- Left side member of a drone's frame. Datum: its centre, u forward, y outward, w up. The frame is pitched 11° nose-up.
- Corner fittings push spigots of 25.7 x 55.7 mm, 28 long, into both ends, up to shoulders at u = ±190. M4 screws enter them from above and below at u = ±168, y = ±8; the lower ones also hold leg sockets against w = -30.
- Neighbours seat at w = 30 (top), y = 15 (outside) and y = -15 (inside), all with 4.2 mm thread-forming screws:
  - load cells, top, y = -1: u = 102 and 142, square; u = -66.5 and -25.7, upright to the ground
  - battery rail, inside (u, w): (-159, -16), (-152.9, 15.5)
  - arm brackets, outside: (44.2, 13.3), (35.2, -13.2), (-44.2, -13.3), (-35.2, 13.2)
- A 20 mm cable conduit runs through.
- Bending: up to 141 N m at mid-length.
- Outdoors, fertiliser dust. 2,000 a year.

The spigots and the conduit need a hollow member, and the seats fix its outside at 30 x 60 mm. A standard box extrusion in 6063-T6, sawn to 380 mm, does this without any forming tool.

A 2 mm wall leaves 26 x 56 mm inside, so each spigot has 0.15 mm of play on every side at nominal size. A stock box can stray by more than that, so the order asks for bars that take a 25.8 x 55.8 mm plug gauge, and each batch is tried with it before drilling. The section modulus is (30 × 60³ - 26 × 56³) / 12 / 30 = 5,317 mm³, and 141 N m gives 27 MPa. The small screw holes can be afforded.

All holes are drilled in one jig. The eight for the corner screws are 4.5 mm, for clearance. The ten others are 3.3 mm pilots in which the screws form their own thread, so no nuts are needed inside a closed tube. The two for the rear load cell lean 11° from square, because that cell stands level while the beam slopes. Anodising protects the beam against fertiliser.

The model, in build123d:

```python
"""Left beam."""

import math
from collections import namedtuple
from build123d import *

FRAME_CENTRE, FRAME_SLOPE = (-15, 0, 470), 11
BEAM_W, BEAM_H, BEAM_WALL, BEAM_R = 30, 60, 2, 2
SIDE_Y, SIDE_LENGTH = 145, 380
CROSS_U = 230
LEG_SCREW_U, LEG_SCREW_Y = (168, 197), 8
BEAM_TOP = BEAM_H / 2
HINGE_Y, ARM_SPREAD, ARM_SLOPE, HINGE_ROLL, FOLD = 193, 51, 6, 5, 126
TUBE_OFFSET = 22
BAND_X = 182
BATTERY_X = -168
RAIL_SCREW_Z = (424, 456)
SHOULDER_Z = 527
CELL_H = 17
CELL_SCREW = 20
FRONT_CELL_U = 122
REAR_CELL_X = -66
PILOT = {2.9: 2.3, 3.5: 2.8, 4.2: 3.3}  # for thread-forming screws
X, Y, Z = Vector(1, 0, 0), Vector(0, 1, 0), Vector(0, 0, 1)
FRAME = Pos(FRAME_CENTRE) * Rot(0, -FRAME_SLOPE, 0)
SIDES = (-1, 1)
Bore = namedtuple("Bore", "at along d depth kind", defaults=["plain"])  # kind: plain, tap, ream, or blind (it ends in the drill's point)


def tan(angle):
    return math.tan(math.radians(angle))


def point(frame, *xyz):
    return (frame * Pos(*xyz)).position


def way(frame, direction):
    return point(frame, direction) - frame.position


def facing(origin, z_dir, x_dir=None):
    return Plane(origin=origin, x_dir=x_dir, z_dir=z_dir).location


def corners(x, y):
    return [(i * x, j * y) for i in SIDES for j in SIDES]


def outline(points, r=0, inset=0, z=0):
    """A closed sketch through points (x, y) or (x, y, corner radius), drawn inward by inset."""
    if sum(a[0] * b[1] - a[1] * b[0] for a, b in zip(points, points[1:] + points[:1])) < 0:
        points = points[::-1]
    spots, turns = [Vector(p[0], p[1], z) for p in points], []
    for k, spot in enumerate(spots):
        a, b = (spot - spots[k - 1]).normalized(), (spots[(k + 1) % len(spots)] - spot).normalized()
        angle = math.atan2(a.cross(b).Z, a.dot(b))
        corner = spot + Z.cross(a + b) * (inset / (1 + a.dot(b)))
        radius = points[k][2] if len(points[k]) > 2 else r
        if radius:
            radius = max(radius - inset * math.copysign(1, angle), 0.3)
            reach = radius * math.tan(abs(angle) / 2)
            turns.append((corner - a * reach, corner + (b - a).normalized() * radius * (1 / math.cos(angle / 2) - 1), corner + b * reach))
        else:
            turns.append((corner,))
    edges = []
    for turn, following in zip(turns, turns[1:] + turns[:1]):
        if len(turn) == 3:
            edges.append(Edge.make_three_point_arc(*turn))
        if (following[0] - turn[-1]).length > 1e-5:
            edges.append(Edge.make_line(turn[-1], following[0]))
    return Wire(edges)


def turned(profile, on=Plane.XY):
    """A closed profile of (radius, z), revolved."""
    return on * Solid.revolve(Face(Plane.XZ * outline(profile)), 360, Axis.Z)


def cut(*solids):
    add(list(solids), mode=Mode.SUBTRACT)


def drilled(blank, bores):
    with BuildPart() as piece:
        add(blank)
        for bore in bores:
            r, tip = bore.d / 2, bore.d / 2 / tan(59) * (bore.kind == "blind")
            cut(turned([(0, 0), (r, 0), (r, bore.depth), (0, bore.depth + tip)], Plane(bore.at, z_dir=bore.along)))
    return piece.part


def hinge_frame(end, side):
    """The hinge of the front (1) or rear (-1), right (-1) or left (1) arm."""
    first = Plane(FRAME.inverse() * Pos(point(FRAME, CROSS_U, -HINGE_Y, 0)) * Rot(0, 0, -ARM_SPREAD) * Rot(0, ARM_SLOPE, 0) * Rot(-HINGE_ROLL, 0, 0))
    carried = lambda v: Vector(end * v.X, -side * v.Y, end * v.Z)
    return FRAME * facing(carried(first.origin), carried(first.z_dir) * -side, carried(first.x_dir))


def clip_bracket_frame(end, side):
    """On the side beam's outer face: x along the folded tube, z away from the beam, y toward the clip."""
    folded = hinge_frame(end, side) * Rot(0, 0, -FOLD)
    band, along = point(folded, BAND_X, TUBE_OFFSET, 0), way(folded, X)
    toward = Vector(-along.Z, 0, along.X).normalized() * -1
    face = Vector(band.X, side * (SIDE_Y + BEAM_W / 2), band.Z)
    return facing(face, Y * side, toward.cross(Y * side)), abs(band.Y - face.Y)


def pilot(beam_at, screw_at, d=4.2):
    """The hole in a beam's wall for a thread-forming screw that stands anywhere on its axis."""
    place = beam_at.inverse() * screw_at
    start, along = place.position, way(place, -Z)
    wall = (abs(start.Z) - BEAM_TOP) / abs(along.Z) if abs(along.Z) > 0.5 else (abs(start.Y) - BEAM_W / 2) / abs(along.Y)
    return Bore(start + along * (wall - 1), along, PILOT[d], BEAM_WALL + 3)


def side_beam_frame(side):
    return FRAME * Pos(0, side * SIDE_Y, 0)


def cell_frames(side):
    return [Pos(REAR_CELL_X, side * (SIDE_Y - 1), SHOULDER_Z - CELL_H), FRAME * Pos(FRONT_CELL_U, side * (SIDE_Y - 1), BEAM_TOP)]


def rail_frame(side):
    """z points from the beam to the battery, y up."""
    return facing((BATTERY_X, side * (SIDE_Y - BEAM_W / 2), 0), Y * -side, X * side)


BRACKET_SCREWS = (-46, -74)
PAYLOAD_CLIPS = (100, -30)
P_CLIP_SCREW = 10


def payload_clip_frame(u):
    """Under the right beam: the lead runs along y, x points to the clip's screw, z down."""
    return FRAME * facing((u, P_CLIP_SCREW / 2 - SIDE_Y, -BEAM_TOP), -Z, -Y)


def side_beam_holes(side):
    at = side_beam_frame(side)
    screws = [cell * Pos(i * CELL_SCREW, 0, 0) for cell in cell_frames(side) for i in SIDES]
    screws += [rail_frame(side) * Pos(0, z, 0) for z in RAIL_SCREW_Z]
    screws += [clip_bracket_frame(end, side)[0] * Pos(0, y, 0) for end in SIDES for y in BRACKET_SCREWS]
    screws += [payload_clip_frame(u) * Pos(P_CLIP_SCREW, 0, 0) for u in PAYLOAD_CLIPS if side < 0]
    return [pilot(at, screw) for screw in screws] + [Bore((u, y, k * (BEAM_TOP + 1)), Z * -k, 4.5, 5) for u, y in corners(LEG_SCREW_U[0], LEG_SCREW_Y) for k in SIDES]


length = SIDE_LENGTH
bores = side_beam_holes(1)

with BuildPart() as piece:
    with BuildSketch(Plane.YZ):
        RectangleRounded(BEAM_W, BEAM_H, BEAM_R)
        Rectangle(BEAM_W - 2 * BEAM_WALL, BEAM_H - 2 * BEAM_WALL, mode=Mode.SUBTRACT)
    extrude(amount=length / 2, both=True)

result = drilled(piece.part, bores)
```
